- Fixes a cargo drone's front left leg under its frame.
- Datum: the point where the leg's axis meets the frame's flat underside.
- Going down, the leg leans from square to that face by 11.7° outboard and 2.5° forward.
- The frame has four M4 threads: 26.6 inboard and 38.4 outboard of the datum, each 14.7 behind and 21.3 ahead of it.
- The leg is a 28 x 2 aluminium tube. Its end stands 16 below the datum, and a 5.2 hole crosses it 40 further down, square to the leg and, seen square to the face, 1.1° ahead of straight outboard.
- A hard touchdown brings 750 N up the leg, with its foot 69 outboard and 49 behind: 64 N m.
- Outdoors, in rain and dust.
- 3,000 a year.

The compound angle decides the process: die-casting in A380 puts it into the tool once, where a machined block would be milled all over in tilted set-ups. Each casting still has to be held three ways: to bore the cup along the leg, to drill the flange square to its face, and to drill the cross hole.

The socket is a cup on a sloping flange. The cup is bored to 28.2, which leaves 0.1 a side round the leg, and is 56 deep, twice the tube's diameter, so that the 64 N m is spread along it. Its wall is about 3.4 near the mouth and thickens upward with the draft. A shoulder carries the tube's end, and above it the core runs through to save metal. A cross bolt keeps the leg from pulling out or turning.

The flange is 5 thick with four 4.5 holes. The outboard lever of 52 N m over 65 between the screw rows puts about 400 N on each of the two inboard screws. The foot's 49 behind makes another 37 N m, which over 36 puts about 510 N on each of the two front ones. The front inboard screw bears both, about 910 N; an M4 screw of class 8.8 has a proof load of 5 kN. A rib ties the cup to the flange's rear edge; with its draft it is 3.1 thick under the flange and 2.1 where it runs out on the cup.

The model, in CadQuery:

```python
"""Front left leg socket, worked out as the right one and mirrored.

The origin is the datum; z runs up the leg, y ahead and -x outboard. The crossbeam is the frame's front or rear member,
and the hoop is the one bent tube that makes both legs of a side.
"""

import math
import cadquery as cq

BOND = 0.2
PIVOT_X = 246
BEAM_Y, BEAM_Z, BEAM_LEAN, BEAM_TURN, BEAM_KINK = -275, 609, 7.5, 180, 4.8   # place, lean, turn, droop of the ends
BEAM_DRAFT = 0.6
FLANGE_OUT = 37.6
LEG_D = 28
SKID_X = 244
SKID_Z = 17
SPLAY = 7
LEG_CORNER, LEG_RAKE = -413, 10.5
SOCKET_D, SOCKET_L, SOCKET_FLOOR, SOCKET_PLATE, SOCKET_BOLT = 35.5, 72, 16, 5, 56
SOCKET_SCREWS = (-27, 38)   # across, from the leg
SOCKET_ROWS = (14, 50)
X, Y, Z = cq.Vector(1, 0, 0), cq.Vector(0, 1, 0), cq.Vector(0, 0, 1)


def sin(a):
    return math.sin(math.radians(a))


def cos(a):
    return math.cos(math.radians(a))


def tan(a):
    return math.tan(math.radians(a))


def spot(place, *p):
    """A point of a frame, seen from outside it."""
    return cq.Vector((place * cq.Location(cq.Vector(*p))).toTuple()[0])


def way(place, *v):
    """A direction of a frame, seen from outside it."""
    return spot(place, *v) - spot(place, 0, 0, 0)


def facing(at, z, x):
    return cq.Location(cq.Plane(at, x, z))


def pierce(place, at, along):
    """Where a line meets a frame's xy plane."""
    n = way(place, Z)
    return at + along * ((spot(place, 0, 0, 0) - at).dot(n) / along.dot(n))


def rod(z0, z1, d, draft):
    """A round bar up the leg's axis, which narrows by its draft."""
    return cq.Solid.makeCone(d / 2, d / 2 - (z1 - z0) * tan(draft), z1 - z0, cq.Vector(0, 0, z0), Z)


beam_place = cq.Location((0, BEAM_Y, BEAM_Z), (1, 0, 0), -BEAM_LEAN) * cq.Location((0, 0, 0), (0, 0, 1), BEAM_TURN)

# The side of the aircraft that the crossbeam's +x end lies on
hand = round(cos(BEAM_TURN))

# The hoop's plane: x along the aircraft, y up the legs
hoop_place = facing(cq.Vector(hand * SKID_X, 0, SKID_Z), cq.Vector(cos(SPLAY), 0, hand * sin(SPLAY)), Y)

# The outer face of the lower flange at the +x end, in the crossbeam's frame
fork = cq.Location((PIVOT_X, 0, 0), (0, 1, 0), BEAM_KINK)
socket_seat = fork * cq.Location((0, 0, -FLANGE_OUT), (1, 0, 0), BEAM_DRAFT)

# The leg socket at the +x end, z up the leg, in the crossbeam's frame
inside = beam_place.inverse
corner = spot(inside, spot(hoop_place, LEG_CORNER, 0, 0))
up = way(inside, way(hoop_place, sin(LEG_RAKE), cos(LEG_RAKE), 0))
out = way(socket_seat, X)
socket_on = facing(pierce(socket_seat, corner, up), up, out - up * up.dot(out))

# The seat on the crossbeam, in the socket's frame
face = socket_on.inverse * socket_seat
seat = cq.Workplane(cq.Plane(face))
leg = spot(face.inverse, 0, 0, 0)
socket_screws = [(round(leg.x) + x, y) for x in SOCKET_SCREWS for y in SOCKET_ROWS]

# Square to the hoop's plane, in the socket's frame
socket_bolt_way = way((beam_place * socket_on).inverse * hoop_place, Z)

# A cup on a sloping flange, with a gusset toward the tail of the aircraft
cup = cq.Workplane(obj=rod(-SOCKET_L, 14, SOCKET_D - 0.5, -1))

reach = spot(face, leg.x, 1, 0)
length = math.hypot(reach.x, reach.y)
drop = 30 + SOCKET_L - 10
inset = drop * tan(0.7)
gusset = (
    cq.Workplane("XY", origin=(length / 2, 0, 30))
    .rect(length, 4)
    .workplane(offset=-drop)
    .rect(length - 2 * inset, 4 - 2 * inset)
    .loft(ruled=True)
)
gusset_side = (
    cq.Workplane("XZ")
    .polyline([
        (0, 30),
        (40, 30),
        (length - 1, reach.z - 3),
        (SOCKET_D / 2 - 2, -SOCKET_L + 12),
        (0, -SOCKET_L + 12),
    ])
    .close()
    .extrude(5, both=True)
)
gusset = gusset.intersect(gusset_side).rotate((0, 0, 0), (0, 0, 1), math.degrees(math.atan2(reach.y, reach.x)))

x0, x1 = socket_screws[0][0] - 6.5, socket_screws[-1][0] + 6.5
width, depth = x1 - x0, SOCKET_ROWS[-1] + 8
middle = cq.Vector((x0 + x1) / 2, depth / 2, 0)
down = way(face.inverse, Z * (-SOCKET_PLATE / way(face, Z).z))
flange_top = cq.Sketch().rect(width, depth).vertices().fillet(5)
flange_bottom = cq.Sketch().rect(width - 0.2, depth - 0.2).vertices().fillet(4.9)
flange = seat.placeSketch(
    flange_top.moved(cq.Location(middle)),
    flange_bottom.moved(cq.Location(middle + down)),
).loft(ruled=True)

socket = (
    cup.union(gusset)
    .cut(seat.box(600, 600, 100, centered=(True, True, False), combine=False))
    .union(flange)
    .cut(cq.Workplane(obj=rod(-SOCKET_L, 3 - SOCKET_L, LEG_D + 2.2, 30)))   # lead-in for the leg
    .cut(cq.Workplane(obj=rod(-SOCKET_FLOOR - 1, 20, LEG_D - 3.5, 1)))
)

leg_bore = (
    cq.Workplane("XY", origin=(0, 0, -SOCKET_L - 1))
    .circle((LEG_D + BOND) / 2)
    .extrude(SOCKET_L + 1 - SOCKET_FLOOR)
)
bolt = (
    cq.Workplane(cq.Plane(Z * -SOCKET_BOLT, Z, socket_bolt_way))
    .circle(5.2 / 2)
    .extrude(SOCKET_D / 2 + 2, both=True)
)
socket = (
    socket.cut(leg_bore)
    .cut(bolt)
    .copyWorkplane(seat)
    .pushPoints(socket_screws)
    .hole(4.5, SOCKET_PLATE + 1)
)

result = socket.mirror("YZ")
```
